This shaft carries one drive wheel of a garden robot and brings the final gear's torque to it. All positions are in mm outward from the inner bearing's inner face.

- Bearings 10 x 22 x 6: at 0 to 6 and 32 to 38.
- Gear: bore 12.08, from 6.1 to 20, driven through a 3 x 20 cross pin at 15.
- Lip seal for a 10 mm shaft: 40 to 47.
- Wheel hub: bore 10.05, seated against a shoulder at 59, with a second 3 x 20 cross pin at 52.
- An M6 lock nut clamps hub and washer; the nut's outer end is at 74.
- Loads: 5 N m with the wheel blocked; 218 N across the shaft at 63.5, when the 7.4 kg machine lands on one wheel at three times its weight.
- Wet grass and fertiliser outside the seal.
- 80,000 a year.

Bending decides the diameter. 218 N acts 28.5 mm outside the outer bearing's middle and gives 6.2 N m, or 63 MPa in a 10 mm shaft. Stainless 303 stands that about three times over, resists rust under the seal's lip and turns well from bar.

Between the bearings the shaft thickens to a 12 mm collar. Its two ends locate both bearings, and it gives the gear's cross hole more metal. Outside, the 10 mm diameter runs on through bearing, seal and hub to the shoulder at 59 mm, where it drops to the M6 end. That end reaches 76 mm, so it stands 2 mm out of the nut.

Both cross holes are 2.98 mm, a press fit for the pins. Both bearing seats are turned in one holding, so they run true to each other. Chamfers lead the bearings and the hub on.

CAD program (OpenSCAD, mm):

```openscad
// Axle. z runs outward; the inner bearing's inner face lies at z = -2, so the brief's positions are z + 2.

$fn = 96;

AXLE_D = 10;
AXLE_COLLAR = 12;
AXLE_THREAD = 6;
AXLE_STEP = 57;
AXLE_END = 74;
BEARING_WIDE = 6;
BEARING_Z = [-2, 30];
PIN_D = 3;
PIN_Z = [13, 50];

AXLE = [
    [AXLE_D / 2 - 0.5, BEARING_Z[0]],
    [AXLE_D / 2, BEARING_Z[0] + 0.5],
    [AXLE_D / 2, BEARING_Z[0] + BEARING_WIDE],
    [AXLE_COLLAR / 2, BEARING_Z[0] + BEARING_WIDE],
    [AXLE_COLLAR / 2, BEARING_Z[1] - 0.5],
    [AXLE_COLLAR / 2 - 0.3, BEARING_Z[1]],
    [AXLE_D / 2, BEARING_Z[1]],
    [AXLE_D / 2, AXLE_STEP - 1.2],
    [AXLE_D / 2 - 0.4, AXLE_STEP]
];

module axle() {
    difference() {
        rotate_extrude()
            polygon(concat(
                [[0, BEARING_Z[0]]],
                AXLE,
                [
                    [AXLE_THREAD / 2, AXLE_STEP],
                    [AXLE_THREAD / 2, AXLE_END - 0.7],
                    [AXLE_THREAD / 2 - 0.7, AXLE_END],
                    [0, AXLE_END]
                ]
            ));

        for (z = PIN_Z)
            translate([0, 0, z])
                rotate([90, 0, 0])
                    cylinder(d = PIN_D - 0.02, h = 16, center = true);
    }
}

axle();
```
